The front half of a right robot hand's palm needs a stiff cover that carries a rubber grip pad. We need 150 a year.

Datum: x = 0 is the palm's middle, thumb at +x; y = 0 holds the knuckle hinges, back positive; z = 0 is the heel.
- The pad is glued on at y = −14.5, over a touch film whose plug, under 5 × 3 mm, must pass inside.
- The back cover meets this part at y = 3.
- Four finger blocks, each 15 mm wide, stand inside at x = ±11 and ±33. They reach forward to y = −12.7 and come out through the top.
- The wrist's ring, 47 mm across and upright about x = 0, y = 9, reaches up to z = 3.
- Fixing points: a frame face at x = 0, z = 86, y = 13.25, with a 2.2 mm hole reached from behind; and an M2 thread at x = −2.4, z = 7.4, y = −12.5.
- Firm faces inside: y = 0.5 at (x, z) = (−2, 71.8) and (−21, 7.3); screw heads at y = −7.7 at (−26, 44.8) and (−13, 44.8).
- Four fingers press an object on the palm with 100 N.
- It goes on from the front with the thumb fitted. A flexible cover is glued round the thumb's opening, about z = 4 to 72.

A deep, doubly curved cover with long posts inside, 150 a year and for one hand only, suits resin printing better than a mould. The wall is 1.4 mm.

A wall that thin would flex under 100 N, so posts carry the grip to the firm faces. Two of 5 mm reach y = 0.5. Two of 4 mm stop 0.1 mm short of the screw heads and touch only in a hard grip.

Two more posts, 6.4 mm across, hold the part. The upper one is about 27 mm long and takes a bonded M2 insert, so its screw comes from behind and the pad needs no hole there. The lower is countersunk from the front.

The thumb's opening is cut 2.5 mm inside the flexible cover's edge, which leaves a land to glue on. From z = 17.5 to 63.5 it runs out through the side, so the part slides past the fitted thumb. A 6 × 4 mm slot at the film's upper edge passes the plug. Its corners are rounded by 1 mm, so at 5 × 3 mm it would pass a square-cornered plug of only 4.4 × 2.4 mm. At 5.6 × 3.6 mm it would clear the corners of a 5 × 3 mm plug by just 0.01 mm, too little for a printed part; at 6 × 4 mm it clears them by 0.3 mm. A shallow groove runs round the heel's corner.

CAD program (FreeCAD, mm):

```python
"""Right palm shell. The boot is the flexible cover round the thumb's opening."""

import math
import FreeCAD as App
import Part
from FreeCAD import Vector

KNUCKLE_Z = {"index": 110.5, "little": 106.5}
SWING_AT = (14, -6, 27)  # the thumb's upright root axis, at the height of its rotation axis
YOKES = {"finger": dict(drop=13.5)}
MOUNT = dict(half=6.5)
WALL_Y = (13.25, 16.25)
HOUSING = dict(depth=12.75, z=(43, 46.5, 70, 73.5))
WRIST = dict(d=47, y=9, z=(-6.5, 3))
TAP_Z = (sum(HOUSING["z"][:2]) / 2, sum(HOUSING["z"][2:]) / 2)
MAIN_BOARD = dict(t=1.2, x=-19.5, spacer=5, screws=((-6.5, TAP_Z[0]), (6.5, TAP_Z[0])))
PALM_OUTLINE = ((-45, 0, 20), (45, 0, 20), (45.5, 74, 90), (43, 101.4, 5), (6, 104, 150), (-43, 96, 5), (-45.5, 74, 90))
PALM = dict(front=-17.5, pad=-14.5, shoulder=-7, front_inset=10, seam=3, waist=8, back=35.5, back_inset=16.3, wall=1.4, hood=4.5, slope=1.2, heel=3.6, corner=19)
HEEL_SEAM = (9.4, 0.6, 0.4)  # the groove round the palm's lower corner: its z, width and depth
CUFF = dict(middle=(10, -150), r=248.6, gap=0.3)  # the seam between the pad and the shell's upper rim
BOOT_FOOT = ((42, -14.5, 72.5), (23, -14.5, 67), (7, -14.5, 56), (-2.5, -14.5, 40.5), (-4, -14.5, 25), (0.2, -14.5, 11.8),
             (12.5, -14.5, 5.7), (28, -11, 4), (40, -4, 8.5), (45, 5.5, 26), (45.5, 5.7, 51), (45.5, 1, 70))
BOOT = dict(origin=(22, 0, 35), front=16, land=2.2, gap=(17.5, 63.5))
X, Y, Z = Vector(1, 0, 0), Vector(0, 1, 0), Vector(0, 0, 1)
XZ = App.Rotation(X, 90)
YZ = App.Rotation(Vector(1, 1, 1), 120)
FAR = 40
sin = lambda a: math.sin(math.radians(a))
cos = lambda a: math.cos(math.radians(a))


def outline(*corners):
    """A polygon through corners (u, v) or (u, v, radius)."""
    points = [Vector(c[0], c[1], 0) for c in corners]
    ends, arcs = [], []
    for c, before, p, after in zip(corners, points[-1:] + points[:-1], points, points[1:] + points[:1]):
        if len(c) < 3:
            ends.append((p, p))
            arcs.append(None)
            continue
        r = c[2]
        a, b = (before - p).normalize(), (after - p).normalize()
        half = a.getAngle(b) / 2
        inward = (a + b).normalize()
        start, end = p + a * (r / math.tan(half)), p + b * (r / math.tan(half))
        middle = p + inward * (r / math.sin(half) - r)
        ends.append((start, end))
        arcs.append(Part.Arc(start, middle, end).toShape())
    edges = []
    for i, arc in enumerate(arcs):
        edges.append(Part.LineSegment(ends[i - 1][1], ends[i][0]).toShape())
        if arc:
            edges.append(arc)
    return Part.Face(Part.Wire(edges))


def slab(u0, u1, v0, v1, r=0):
    return outline(*[(u, v, r) if r else (u, v) for u, v in ((u0, v0), (u1, v0), (u1, v1), (u0, v1))])


def disc(r, u=0, v=0):
    return Part.Face(Part.Wire(Part.Circle(Vector(u, v, 0), Z, r).toShape()))


def placed(shape, at, turn):
    return shape.transformed(App.Placement(at, turn).toMatrix())


def along_x(face, x0, x1):
    """Extrudes a face drawn in (y, z)."""
    return placed(face, X * x0, YZ).extrude(X * (x1 - x0))


def along_y(face, y0, y1):
    """Extrudes a face drawn in (x, z)."""
    return placed(face, Y * y0, XZ).extrude(Y * (y1 - y0))


def along_z(face, z0, z1):
    return face.translated(Z * z0).extrude(Z * (z1 - z0))


def hole(at, way, d, depth, lead=0):
    """A hole from a point on a face; lead is the chamfer of its mouth."""
    tool = Part.makeCylinder(d / 2, depth, Vector(*at), way)
    if lead:
        tool = tool.fuse(Part.makeCone(d / 2 + lead, d / 2, lead, Vector(*at), way))
    return tool


COVER_SCREW = (-2.4, 7.4)  # the palm shell's screw at the boot's lower corner


def spread_z(name):
    return KNUCKLE_Z[name] - YOKES["finger"]["drop"]


BACK_SCREWS = ((-22, 89), (22, 89), (-21, 7.3), (21, 7.3))  # they hold the covers behind; a post of this part stands in line with the third
SHELL_POST, INSERT = (0, 86), (3.2, 4)  # the palm shell's upper screw is driven from the back, into an insert


def palm_section(y, inset, wall=0, top=0):
    """The palm's outline at depth y, drawn in by inset; top lifts its upper edge."""
    k = PALM
    heel = -k["heel"] * sin(90 * min(max(y - k["shoulder"], 0) / 16, 1)) ** 2 - 0.3 * inset * (y > k["waist"])
    rounder, corners = k["corner"] * sin(90 * min(max(y - k["waist"] + 2, 0) / 18, 1)) ** 2, []
    edge = inset + wall
    for x, z, r in PALM_OUTLINE:
        r += rounder * (z > 90 and r < 50)
        u = x - math.copysign(edge, x) * (abs(x) > 40)
        if z == 0:
            v = z + edge + heel
        elif z > 90:
            v = z - edge + top
        else:
            v = z - inset - rounder * inset / 25
        corners.append((u, v, max(r - edge, 3) if r < 50 else r * (1 - edge / 30) * (1 - rounder / 30)))
    return placed(outline(*corners).OuterWire, Y * y, XZ)


def palm_front(wall=0):
    """From past the seam to the flat front."""
    k = PALM
    rows = [(k["shoulder"] + (k["seam"] + 1 + wall - k["shoulder"]) * i / 5, 0) for i in range(5, 0, -1)]
    rows += [(k["shoulder"] + (k["front"] + wall - k["shoulder"]) * sin(a), (k["front_inset"] - wall) * (1 - cos(a))) for a in range(0, 85, 14)]
    return Part.makeLoft([palm_section(y, inset, wall) for y, inset in rows], True, False, False, 8)


def palm_back(wall=0):
    """From past the seam to the flat back; its top rises to a hood behind the knuckles and then slopes away."""
    k = PALM
    rows = [(k["waist"] + (k["seam"] - 4.4 - wall - k["waist"]) * i / 3, 0) for i in range(3, 0, -1)]
    rows += [(k["waist"] + (k["back"] - wall - k["waist"]) * sin(a), (k["back_inset"] - wall) * (1 - cos(a))) for a in range(0, 85, 12)]
    rise = lambda y, inset: k["hood"] * sin(90 * min(max(y - k["seam"], 0) / 15, 1)) ** 2 - (k["slope"] - 0.5) * max(inset - 1, 0)
    return Part.makeLoft([palm_section(y, inset, wall, rise(y, inset)) for y, inset in rows], True, False, False, 8)


FRONT, BACK = palm_front(), palm_back()


def knuckle_opening():
    tools = [along_y(slab(-41, 41, 84, 3 * FAR), PALM["pad"] + PALM["wall"], WALL_Y[1] + 0.5)]
    for s, name in ((1, "index"), (-1, "little")):
        tools.append(along_x(slab(-9.5, 11, spread_z(name) - 0.8, 3 * FAR, 4), s * 38, s * 50))
    tools.append(along_z(disc(WRIST["d"] / 2 + 0.2, 0, WRIST["y"]), -5, WRIST["z"][1] + 0.2))
    return tools


def on_shell(spot):
    """The point of the palm's covers in line with spot, as seen from inside the palm, and its normal."""
    source = Vector(*BOOT["origin"])
    way = spot - source
    skin = BACK if spot.y > PALM["seam"] else FRONT
    inside = skin.common(Part.makeLine(source, source + way * 4))
    point = max((v.Point for v in inside.Vertexes), key=lambda p: p.dot(way))
    if point.y <= PALM["pad"]:
        return source + way * ((PALM["pad"] - source.y) / way.y), Y * -1
    vertex = Part.Vertex(point)
    face = min(skin.Faces, key=lambda f: f.distToShape(vertex)[0])
    normal = face.normalAt(*face.Surface.parameter(point))
    return point, normal * math.copysign(1, normal.dot(way))


def across(ring):
    """The direction of a ring at each of its points."""
    return [(b - a).normalize() for a, b in zip(ring[-1:] + ring[:-1], ring[1:] + ring[:1])]


def boot_foot(grow):
    """The boot's edge on the palm shell, through the points of its table and one between each two; grow moves it outward."""
    keys = [Vector(*p) for p in BOOT_FOOT]
    between = [((keys[i - 2] + keys[i - 1]) * 9 - keys[i - 3] - keys[i]) * (1 / 16) for i in (*range(2, len(keys)), 0, 1)]
    foot = [on_shell(Vector(p.x, max(p.y, PALM["pad"]), p.z)) for pair in zip(keys, between) for p in pair]
    ways = across([p for p, normal in foot])
    return [on_shell(p + way.cross(normal) * grow)[0] for (p, normal), way in zip(foot, ways)]


def spline_face(spots, *corners):
    """A face inside a spline through spots that is closed by way of corners."""
    curve = Part.BSplineCurve()
    curve.interpolate(spots)
    sides = Part.makePolygon([spots[-1], *[Vector(u, v, 0) for u, v in corners], spots[0]])
    return Part.Face(Part.Wire([curve.toShape()] + sides.Edges))


def boot_print(foot):
    """The boot's edge as seen from the front, run out past the thumb's side."""
    spots = [Vector(p.x, p.z, 0) for p in foot[:BOOT["front"]]]
    return spline_face(spots, (60, spots[-1].y + 22), (60, spots[0].y + 10))


def boot_side(foot):
    """The boot's edge as seen from the thumb's side, run out to the front."""
    spots = [Vector(p.y, p.z, 0) for p in foot[BOOT["front"] - 2:] + foot[:1]]
    return spline_face(spots, (-FAR, spots[-1].y + 1), (-FAR, spots[0].y))


def cuff(gap=0):
    """From the front, what lies under the pad's upper seam."""
    return disc(CUFF["r"] + gap, *CUFF["middle"])


def shell_posts():
    """The palm shell's: x and z, the y of the face that it bears on, and its diameter"""
    face, k = WALL_Y[0] - HOUSING["depth"], MAIN_BOARD
    heads = [(k["x"] + x, z, face - k["spacer"] - k["t"] - 2.1, 4) for x, z in k["screws"]]  # a hard grip presses these onto the main board's screws
    return [(*SHELL_POST, WALL_Y[0], 6.4), (*COVER_SCREW, SWING_AT[1] - MOUNT["half"], 6.4), (-2, TAP_Z[1], face, 5), (*BACK_SCREWS[2], face, 5), *heads]


def palm_shell():
    pad, wall = PALM["pad"], PALM["wall"]
    room = palm_front(wall).cut(along_y(slab(-2 * FAR, 2 * FAR, -FAR, 3 * FAR), -FAR, pad + wall))
    part = FRONT.common(along_y(slab(-2 * FAR, 2 * FAR, -FAR, 3 * FAR), -FAR, PALM["seam"]))
    part = part.cut(along_y(cuff(CUFF["gap"]), -FAR, pad))
    part = part.cut(room)
    groove = along_z(slab(-2 * FAR, -FAR / 2, -FAR, FAR), HEEL_SEAM[0], sum(HEEL_SEAM[:2]))
    part = part.cut(groove.cut(palm_front(HEEL_SEAM[2])))
    for tool in knuckle_opening():
        part = part.cut(tool)
    part = part.removeSplitter()

    foot = boot_foot(-BOOT["land"] - 0.3)
    opening = along_y(boot_print(foot), -FAR, FAR).common(along_x(boot_side(foot), -FAR, 2 * FAR))
    part = part.cut(opening)
    part = part.cut(along_x(slab(-FAR, FAR, *BOOT["gap"]), FAR - 5, 2 * FAR))  # it goes on past the thumb

    for x, z, y, d in shell_posts():
        part = part.fuse(hole((x, pad + wall / 2, z), Y, d, y - pad - wall / 2))
    part = part.removeSplitter()

    top = (SHELL_POST[0], WALL_Y[0], SHELL_POST[1])
    part = part.cut(hole(top, Y * -1, INSERT[0] + 0.1, INSERT[1]))
    part = part.cut(hole(top, Y * -1, 2.3, INSERT[1] + 1))
    part = part.cut(hole((COVER_SCREW[0], pad, COVER_SCREW[1]), Y, 2.3, 2 * wall, 1.1))
    part = part.cut(along_y(palm_slot(), pad, pad + wall + 0.5))
    return part.removeSplitter()


PALM_SHEET = (24, 44, -21, 56)  # its width and height, and the x and z of its middle
PALM_SLOT = (6, 4)  # at its upper edge, for its tail and plug, whose square corners clear the slot's round ones


def palm_slot():
    (_, h, x, z), (w, high) = PALM_SHEET, PALM_SLOT
    return slab(x - w / 2, x + w / 2, z + h / 2, z + h / 2 + high, 1)


result = palm_shell()
Part.show(result)
```
